We need the fixed upper pivot for the actuator that lifts a floor scrubber's squeegee. It stands on the top face of the 6 mm steel chassis plate. The pivot axis is horizontal, 13 mm above that face. The actuator passes down through an opening in the plate, and your part's inner face lines up with the opening's edge.

The pivot is a shoulder screw: 10 mm shoulder, 30 mm long, then 13 mm of M8 thread. The actuator's eye fills the shoulder, so the load acts 15 mm from your face. A 6.8 mm high M8 nut, 13 across flats, goes on behind.

The actuator pushes or pulls vertically with 750 N, 900 N at peak. Expect splashes from below. 2,000 a year.

The pin is held at one end only, so bending sizes this part, not the direct pull. I cut it from 5 mm S235 by laser, bevel the foot's inner edge, tap it M8 and weld it to the chassis plate, which is the same steel.

At 900 N the lever to the middle of the plate is 17.5 mm, which gives 15.8 N m. Level with the hole the lug is 33.6 mm wide, less 8 mm for the thread. That leaves a modulus of 107 mm³ and about 148 MPa, against 235 MPa yield.

Thicker plate would eat into the screw. After 5 mm, 8 mm of thread is left for the 6.8 mm nut.

The foot is 44 mm long for the weld, and the sides taper to a rounded top 25 mm up. The nut's corners stay over 5 mm above the chassis plate, so the weld on that side must be kept small.

A weld on the nut's side alone isn't strong enough. The foot's inner face is flush with the opening, which leaves no plate for a fillet there. When the actuator pushes the lug up, 900 N at 20 mm would put 18 N m on the nut-side weld. With a 3 mm throat over 44 mm that is about 273 MPa, above yield. So the foot's inner edge has a 3 mm bevel at 45° along its whole length, which is filled with weld and ground flush so that the actuator still passes. The two welds work as a pair at least 3.5 mm apart, and the inner one carries about 5.1 kN on 132 mm², or 39 MPa.

The model, in build123d:

```python
"""Short lug."""

import math
from build123d import *

BASE = (227, 233)
YOKE_EYE = (-72, 322, 80)
YOKE_REACH = 166
FOOT_BEVEL = 3  # room for a flush weld at the opening's edge
PLANES = {"x": Plane.YZ, "y": Plane.XZ, "z": Plane.XY}  # sketches are in (y, z), (x, z) and (x, y)
WAYS = {"x": Vector(1, 0, 0), "y": Vector(0, 1, 0), "z": Vector(0, 0, 1)}


def outline(*points):
    """A closed sketch through points; a third number rounds that corner."""
    runs = []
    for k, p in enumerate(points):
        here, before, after = (Vector(*q[:2]) for q in (p, points[k - 1], points[(k + 1) % len(points)]))
        a, b = (before - here).normalized(), (after - here).normalized()
        if len(p) > 2 and p[2] > 0:
            half = math.radians(a.get_angle(b)) / 2
            leg = p[2] / math.tan(half)
            runs.append((here + a * leg, here + (a + b).normalized() * (p[2] / math.sin(half) - p[2]), here + b * leg))
        else:
            runs.append((here,))
    edges = []
    for k, run in enumerate(runs):
        if len(run) == 3:
            edges.append(Edge.make_three_point_arc(*run))
        if (run[-1] - runs[(k + 1) % len(runs)][0]).length > 1e-6:
            edges.append(Edge.make_line(run[-1], runs[(k + 1) % len(runs)][0]))
    return Face(Wire(edges))


def disc(u, v, d):
    return Face(Wire([Edge.make_circle(d / 2, Plane((u, v, 0)))]))


def laid(axis, at, sketch):
    return sketch.moved(Location(WAYS[axis] * at) * PLANES[axis].location)


def pad(axis, a, b, *sketches, mode=Mode.ADD):
    extrude([laid(axis, a, s) for s in sketches], amount=abs(b - a), dir=WAYS[axis] * math.copysign(1, b - a), mode=mode)


def pocket(axis, a, b, *sketches):
    pad(axis, a, b, *sketches, mode=Mode.SUBTRACT)


def holes(axis, a, b, d, places):
    pocket(axis, a, b, *(disc(*p, d) for p in places))


def eye_lug(height):
    """A welded lug with a tapped hole for an actuator's pivot."""
    pad("x", -5, 0, outline((-22, 0), (22, 0), (12, height + 12, 8), (-12, height + 12, 8)))
    holes("x", -5, 0, 8, [(0, height)])


with BuildPart() as part:
    eye_lug(YOKE_EYE[2] + YOKE_REACH - BASE[1])
    pocket("y", -23, 23, outline((-FOOT_BEVEL - 1, -1), (1, -1), (1, FOOT_BEVEL + 1)))  # 45 degrees, along the foot's inner edge

result = part.part
```
